In a small chuck a key-driven bevel gear tries to climb out of its radial hole, with about 510 N when 25 N m is put on the key. This part stops it. It goes in from the chuck's rear face through a 4.2 mm hole, 26.5 mm deep, whose first 8 mm are threaded M5. The gear's axis crosses 21 mm from that face, and the gear has a groove 4.2 mm wide whose floor is 8.5 mm from its axis; the hole's centre passes 10.6 mm from the same axis. A flat flange later covers the rear face, so nothing may stand out. The chuck is greased inside, and 3,000 are needed a year.

A plain pin with a threaded head does the job and comes out again for service. It is turned from free-cutting steel, slotted and blackened.

The shank is 4 mm, so it has 0.2 mm of play in the groove and passes 0.1 mm above its floor. The gear turns freely but can't leave. Even if a single cross-section took all the thrust, the shear would be 510 / 12.6 = 40 MPa, so no hardening is needed.

At 26 mm long, sunk 0.5 mm, the pin reaches 5.5 mm past the gear's axis and so lies across the middle of the groove. The M5 head is 6 mm long and has a slot 0.8 wide and 1.6 deep for a screwdriver. It needs no wider head, since the bottom of the hole sets its depth and the flange closes the hole. Both ends are bevelled 0.5 mm to start easily.

The model, in OpenSCAD:

```openscad
// Retaining pin.

$fn = 96;

PIN_D = 4;
PIN_L = 26;
PIN_HEAD_L = 6;
PIN_SLOT = [0.8, 1.6];  // width, depth
eps = 0.01;

// Half section of the turned piece, as [radius, z].
module section() {
    polygon([
        [0, 0],
        [2, 0],
        [2.5, -0.5],
        [2.5, 0.5 - PIN_HEAD_L],
        [PIN_D / 2, -PIN_HEAD_L],
        [PIN_D / 2, 0.5 - PIN_L],
        [PIN_D / 2 - 0.5, -PIN_L],
        [0, -PIN_L]
    ]);
}

module pin() {
    difference() {
        rotate_extrude() section();
        translate([-5, -PIN_SLOT[0] / 2, -PIN_SLOT[1]])
            cube([10, PIN_SLOT[0], PIN_SLOT[1] + eps]);
    }
}

pin();
```
